A pipe crawler raises its camera on a swinging link. Two lugs on the body's flat roof carry the link's lower pivot; this is one of them.

- Pivot: a 10 mm steel pin in a polymer bush, 12 mm outside and 8 mm long. Its axis is 14 mm above the roof.
- The roof is aluminium, 14 mm thick and open from below. It ends 12 mm behind the axis and runs on freely ahead of it.
- The link's side plate turns 0.5 mm beside the lug's outer face. A cross web of the link passes over the lug, so nothing may rise more than 15 mm above the axis.
- Load: up to 500 N at the pivot, in any direction across the pin, and 1600 N upward when the lift is driven onto its upper stop. The link then lies on the body from 14 to 24 mm behind the axis. Where it bears at the near end, the drive's 42 N m pulls the two lugs up with 42/0.014 = 3000 N, to which the camera's cradle adds some 250 N.
- Slow swings through 77 degrees, in sewage and grit.
- 80 needed a year.

The lug is a small block that must hold one bore square to the roof. I mill it from 6061-T6, 10 mm thick and 40 mm long, and anodise it.

The bore is reamed to 12 mm for the bush, which sits 1 mm inside each face. At 500 N the bush sees 500/(10 × 8) = 6 MPa, and at the stop's 1600 N 20 MPa, but then it stands still. There is 4 mm of metal over the bore and 6 mm behind it.

Two M4 screws come up through the roof into blind threads, so nothing stands out beside the turning link. They sit 11 and 21 mm ahead of the axis. Directly under the bore only 8 mm of metal is left, and the drilled holes need 9.4.

Because the screws are off to one side, an upward pull pries the lug about its front edge. The nearer screw then takes about 700 N at a pull of 500 N, and 2250 N at the upper stop. An M4 bears that: in stainless steel of class 70 it is good for 3900 N. The upper corners are rounded to 10 mm.

The model, in build123d:

```python
"""Link lug."""

from functools import cache
from build123d import *

BODY_TOP = 162
REAR_PIVOT = (108, 176)
LUG_Y, LUG_T, LUG_SCREW_Y = (80, 120), 10, (87, 97)
BUSH_D = 12
PITCH = {2: 0.4, 2.5: 0.45, 3: 0.5, 4: 0.7, 5: 0.8, 6: 1, 8: 1.25}  # ISO 261 coarse
X = Vector(1, 0, 0)
Z = Vector(0, 0, 1)


def seat(point, way, x_dir=None):
    """The place at point whose z axis is way."""
    return Location(Plane(origin=point, x_dir=x_dir, z_dir=way))


def side_on(x):
    """A sketch plane in (y, z)."""
    return Plane.YZ.offset(x)


def outline(*corners):
    """A face through corners (u, v) or (u, v, radius)."""
    face = Face(Wire.make_polygon([c[:2] for c in corners]))
    for u, v, radius in (c for c in corners if len(c) > 2):
        face = face.fillet_2d(radius, [face.vertices().sort_by_distance((u, v, 0))[0]])
    return face if face.normal_at().Z > 0 else -face


def section(*corners):
    """The half section of a turned piece, through (r, z) or (r, z, chamfer)."""
    points = []
    for before, corner, after in zip(corners[-1:] + corners, corners, corners[1:] + corners[:1]):
        at = Vector(corner[0], 0, corner[1])
        points += [at + (Vector(n[0], 0, n[1]) - at).normalized() * corner[2] for n in (before, after)] if len(corner) > 2 else [at]
    return Face(Wire.make_polygon(points))


def sink(points, way, *steps):
    """Cuts a round hole at each point, along way, through steps (diameter, depth)."""
    tool = Solid.revolve(section((0, steps[0][1]), *[(d / 2, z) for d, z in steps], *[(0, steps[-1][1])][:steps[-1][0] > 0]), 360, Axis.Z)
    add([seat(p, way) * tool for p in points], mode=Mode.SUBTRACT)


def reamed(points, way, d, depth, lead=0.4):
    """Through, with a lead-in at both mouths."""
    sink(points, way, (d + 2 * lead, 0), (d, lead), (d, depth - lead), (d + 2 * lead, depth))


def tapped(points, way, d, reach, pitch=None):
    """A blind thread for a screw that goes in by reach."""
    pitch = pitch or PITCH[d]
    thread, core = reach + 1.6 * pitch, round(d - pitch + 0.001, 2 if d <= 3 else 1)
    sink(points, way, (d, 0), (d, thread), (core, thread), (core, thread + 1.8 * pitch), (0, thread + 1.8 * pitch + 0.3 * core))


@cache
def make_link_lug():
    """One of the swinging link's two pivots on the roof. y and z are the crawler's: the roof is z = 162, the pivot's axis lies at y = 108, z = 176, and y runs to the rear; x = 0 is the lug's middle."""
    with BuildPart() as lug:
        with BuildSketch(side_on(0)):
            add(outline((LUG_Y[0], BODY_TOP), (LUG_Y[1], BODY_TOP), (LUG_Y[1], REAR_PIVOT[1] + 10, 10), (LUG_Y[0], REAR_PIVOT[1] + 10, 10)))
        extrude(amount=LUG_T / 2, both=True)
        reamed([(-LUG_T / 2, *REAR_PIVOT)], X, BUSH_D, LUG_T)
        tapped([(0, y, BODY_TOP) for y in LUG_SCREW_Y], Z, 4, 6)
    return lug.part


result = make_link_lug()
```
